The drone's turbine blows out through a port on each side, and a sheet-metal elbow turns the gas away. The elbow needs a base that bolts to the engine.

Centre of the engine's pad = datum, y up.

- Pad: 130 × 180 mm with 44 mm corners, flat.
- Port: 76 mm wide, from y −70 to +62.
- Threads: four M6 at x ±54, y ±36. Screw heads are 10 mm across.
- Elbow, welded on: 84 mm wide outside, from y −76 to +70, in 1.2 mm sheet.
- A trim collar is also welded on, 126 × 176 mm outside, in 1.5 mm sheet.
- Metal temperature is taken as 500 °C, with a cold start on every flight.
- Two per aircraft, 60 a year.

At 500 °C the choice is stainless 304, which resists scaling there and welds to the elbow. A flat plate needs only a laser, and 60 a year would not pay for a press tool. It is 2 mm thick, a little heavier than the sheets welded to it, so that it stays flatter.

The outline copies the engine's pad, 130 × 180 mm with 44 mm corners, and leaves 2 mm outside the collar for its weld.

The window is 76 mm wide and runs from y −72 to +64. It clears the port's top and bottom by 2 mm, so those edges stay out of the gas. It also stays inside the elbow's walls, which therefore stand on solid plate all round.

The screw holes are 6.6 mm, which gives the plate 0.3 mm each way to move as it heats. Their heads clear the elbow by 7 mm and the collar by 2.5 mm.

CAD program (build123d, mm):

```python
"""Exhaust flange."""

from build123d import *

CLEARANCE = {3: 3.4, 4: 4.5, 5: 5.5, 6: 6.6, 8: 9, 10: 11, 16: 17}


def corners(a, b):
    return [(a, b), (-a, b), (-a, -b), (a, -b)]


def circles(spots, d, mode=Mode.SUBTRACT):
    with Locations(*spots):
        Circle(d / 2, mode=mode)


EXHAUST_SIZE = (130, 180)
EXHAUST_R = 44
DUCT_W = 84
DUCT_TOP = 70
EXHAUST_FLANGE_T = 2
EXHAUST_SCREWS = corners(54, 36)

with BuildPart() as plate:
    with BuildSketch():
        RectangleRounded(*EXHAUST_SIZE, EXHAUST_R)
        with Locations((0, -4)):
            RectangleRounded(DUCT_W - 8, 2 * DUCT_TOP - 4, 4, mode=Mode.SUBTRACT)
        circles(EXHAUST_SCREWS, CLEARANCE[6])
    extrude(amount=EXHAUST_FLANGE_T)

result = plate.part
```
